This board is both circuit and chassis of a 150 g two-wheeled car. Datum: middle of the axle in plan, x forward, y left.

- Below: gear motors on 28 x 18 mm tape pads at x 11.5, y ±20. Each has two leads to solder to the board.
- Wheels: inner faces at y ±34.3, tyres 39 mm across, axle 12.2 mm below the underside.
- Above: battery holder, 32 mm along x by 58 mm, centred at x 13.8, with floor holes at x 6.4 and 21.2. Its two leads leave at the right and need strain relief.
- M5 foot screw at x 65.
- Floor lamps at (68.2, ±10), photoresistors at (61.5, ±10); lead pitches 2.54 and 3.4.
- Placed freely: ten resistors (7.62 pitch), two capacitors (2), two transistors (2.54), two trimmers (5 x 5), two lamps (2.54), DIP-8 socket, six-pin switch (2.5 x 5.4) pressed with 2.5 N.
- Hand-soldered joints at least 1.5 mm apart.
- Length up to 120 mm; 50,000 a year.

The board has to hold the car together as well as the circuit, so I use 1.6 mm FR4, drilled and routed.

The wheels set the outline. A 58.6 mm waist leaves 5 mm to each wheel. Behind x -16 the tail widens to 71 mm, because at board height a tyre reaches back only to x -15.2. The nose is an arc of 55 mm radius ending in two rounded ears.

The switch goes at x -27, clear of the holder. Pressing it bends the board about the motor pads' rear edge: 2.5 N x 24.5 mm = 61 N mm on a section of 58.6 x 1.6² / 6 = 25 mm³, or 2.4 MPa.

Lead holes are 0.8 to 1.0 mm, and the foot's hole is 5.3 mm for M5. The holder's leads pass down through a 3 mm hole at the tail before they reach their pads. At 1.2 mm each they lie loose in it, so the hole alone does not keep a tug off the solder: the two must be knotted together under the board before they are soldered. The knot, about 5 mm across, cannot pass the hole and stays 1.3 mm clear of the wheel. Two further 3 mm holes stay free.

CAD program (CadQuery, mm):

```python
"""Board."""

from math import cos, radians, sin
import cadquery as cq

SIDES = (-1, 1)  # right, left
BOARD_T = 1.6
NOSE_X, NOSE_R, NOSE_SWEEP = 73.5, 55, 44.5
EAR_R, NOTCH_X, NOTCH_R = 3.3, 52.5, 4.5
WAIST_Y = 29.3
TAIL_X, TAIL_STEP_X, TAIL_Y = -31, -16, 35.5
TAIL_R, STEP_R = 1.5, 3
SKID_X, SKID_HOLE = 65, 5.3
SPARE_HOLE_AT, SPARE_HOLE_D = (36.5, 23.5), 3
WIRE_HOLE_AT = (-18.5, -30.5)
TOOLING_HOLE_AT, TOOLING_HOLE_D = (-27.5, 33), 1.5
CORNER_LAMP_AT = (58.8, 31.5)
FLOOR_LAMP_AT = (68.2, 10)
PHOTOCELL_AT = (61.5, 10)
CAPACITOR_AT = (66.3, 17.3)
TRANSISTOR_AT = (43.5, 7)
TRIMMER_AT = (-21.7, 21.5)
PULL_UP_AT, SENSE_RESISTOR_AT = (52, 7.5), (55.8, 7.5)
CORNER_RESISTOR_AT, FLOOR_RESISTOR_AT = (56, 20.5), (59.6, 20.5)
BASE_RESISTOR_X = (38, 33)
CHIP_X, SWITCH_X = -13, -27
MOTOR_PADS_AT, BATTERY_PADS_AT = (49.5, 26), (-25.5, -27.8)
GRID, RESISTOR_PITCH, DIP_ROWS = 2.54, 7.62, 7.62  # DIP-8 to JEDEC MS-001
CAPACITOR_PITCH, PHOTOCELL_PITCH, TRIMMER_PITCH, WIRE_PITCH = 2, 3.4, 5, 4.2
SWITCH_PITCH, SWITCH_ROWS = 2.5, 5.4
LEAD_HOLE, LAMP_HOLE, TRIMMER_HOLE, WIRE_PAD_HOLE = 0.8, 0.9, 1, 0.85
HOLDER_X = 13.8
CELL_X = 7.4
FLOOR_HOLE = 2.5


def both(at):
    """A place on the left half and its mirror image, the right one first."""
    return [(at[0], side * at[1]) for side in SIDES]


def pair(at, dx=0, dy=0):
    """Two places about a centre, dx and dy apart."""
    return [(at[0] + k * dx / 2, at[1] + k * dy / 2) for k in (-1, 1)]


RESISTORS = [*both(PULL_UP_AT), *both(FLOOR_RESISTOR_AT), *both(SENSE_RESISTOR_AT),
             *[(x, 0) for x in BASE_RESISTOR_X], *both(CORNER_RESISTOR_AT)]  # R3 to R12
DIP_PINS = [(k * GRID, side * DIP_ROWS / 2) for side in SIDES for k in (-1.5, -0.5, 0.5, 1.5)]
SWITCH_PINS = [(row * SWITCH_ROWS / 2, k * SWITCH_PITCH) for row in (-1, 1) for k in (1, 0, -1)]
TRIMMER_PINS = [(-TRIMMER_PITCH / 2, -TRIMMER_PITCH / 2), (TRIMMER_PITCH / 2, -TRIMMER_PITCH / 2), (0, TRIMMER_PITCH / 2)]
LEAD_HOLES = {
    LEAD_HOLE: [*[p for at in RESISTORS for p in pair(at, dy=RESISTOR_PITCH)],
                *[p for at in both(CAPACITOR_AT) for p in pair(at, dx=CAPACITOR_PITCH)],
                *[p for at in both(PHOTOCELL_AT) for p in pair(at, dy=PHOTOCELL_PITCH)],
                *[p for at in both(TRANSISTOR_AT) for p in (at, *pair(at, dx=2 * GRID))],
                *[(CHIP_X + x, y) for x, y in DIP_PINS], *[(SWITCH_X + x, y) for x, y in SWITCH_PINS]],
    LAMP_HOLE: [*[p for at in both(CORNER_LAMP_AT) for p in pair(at, dy=GRID)],
                *[p for at in both(FLOOR_LAMP_AT) for p in pair(at, dx=GRID)]],
    TRIMMER_HOLE: [p for x, y in TRIMMER_PINS for p in both((TRIMMER_AT[0] + x, TRIMMER_AT[1] + y))],
    WIRE_PAD_HOLE: [p for at in (*both(MOTOR_PADS_AT), BATTERY_PADS_AT) for p in pair(at, dx=WIRE_PITCH)],
}
PLAIN_HOLES = {SKID_HOLE: [(SKID_X, 0)], SPARE_HOLE_D: [*both(SPARE_HOLE_AT), WIRE_HOLE_AT],
               FLOOR_HOLE: pair((HOLDER_X, 0), dx=2 * CELL_X), TOOLING_HOLE_D: [TOOLING_HOLE_AT]}


ear = (NOSE_X - NOSE_R + NOSE_R * cos(radians(NOSE_SWEEP)), NOSE_R * sin(radians(NOSE_SWEEP)))
corners = [(ear, EAR_R), ((NOTCH_X, WAIST_Y), NOTCH_R), ((TAIL_STEP_X, WAIST_Y), STEP_R),
           ((TAIL_STEP_X, TAIL_Y), TAIL_R), ((TAIL_X, TAIL_Y), TAIL_R)]
board = (
    cq.Workplane("XY")
    .polyline([at for at, _ in corners] + [(x, -y) for (x, y), _ in corners[::-1]])
    .threePointArc((NOSE_X, 0), ear)
    .close()
    .extrude(BOARD_T)
)
for (x, y), radius in corners:
    board = (
        board.edges("|Z")
        .filter(lambda e: abs(e.Center().x - x) < 0.01 and abs(abs(e.Center().y) - y) < 0.01)
        .fillet(radius)
    )
for d, places in (*PLAIN_HOLES.items(), *LEAD_HOLES.items()):
    board = board.cut(cq.Workplane("XY").pushPoints(places).circle(d / 2).extrude(BOARD_T))

result = board
```
